Service staff change the carbon brushes of a spindle from outside. Each brush sits in a brass holder that needs a removable closure. Measure inward from the holder's outer end.

- The holder's hole is threaded M6 × 0.75 for the first 4.3, then plain, 5.25 across.
- The brush's end plate, 5 across, rests on a shoulder; its outer face lies 5.0 deep.
- The closure must keep the plate on its shoulder against a spring force of 0.6 N.
- It must not stand out of the holder, and must open with a small screwdriver.
- Two per spindle, 3,000 a year.

The plate lies 0.7 mm deeper than the thread reaches, so a plain threaded plug would not get to it. A dog point, 5 mm across and 1.5 long, passes through the 5.25 mm bore and bears on the plate.

Behind it 3.3 mm of M6 × 0.75 thread gives about four turns, ample for 0.6 N. The cap is 4.8 mm long in all, so it ends 0.2 mm below the holder's rim.

A slot 1 wide and 1 deep takes the screwdriver, and a 0.5 mm chamfer breaks the outer edge. It is turned from brass C360 rod, which cuts small threads cleanly.

CAD program (CadQuery, mm):

```python
"""Brush cap. The dog point's tip, which bears on the brush's end plate, lies on z = 0; +z points out of the holder."""

import cadquery as cq

DRIVER_SLOT = (1, 1)  # width and depth
BRUSH_THREAD = 6
BRUSH_CAP_L = 4.8
DOG_POINT = (5, 1.5)
BRUSH_CAP_EDGE = 0.5

cap = (
    cq.Workplane("XY")
    .circle(DOG_POINT[0] / 2)
    .extrude(DOG_POINT[1])
    .faces(">Z")
    .workplane()
    .circle(BRUSH_THREAD / 2)
    .extrude(BRUSH_CAP_L - DOG_POINT[1])
    .faces(">Z")
    .edges()
    .chamfer(BRUSH_CAP_EDGE)
    .faces(">Z")
    .workplane()
    .rect(BRUSH_THREAD + 1, DRIVER_SLOT[0])
    .cutBlind(-DRIVER_SLOT[1])
)

result = cap
```
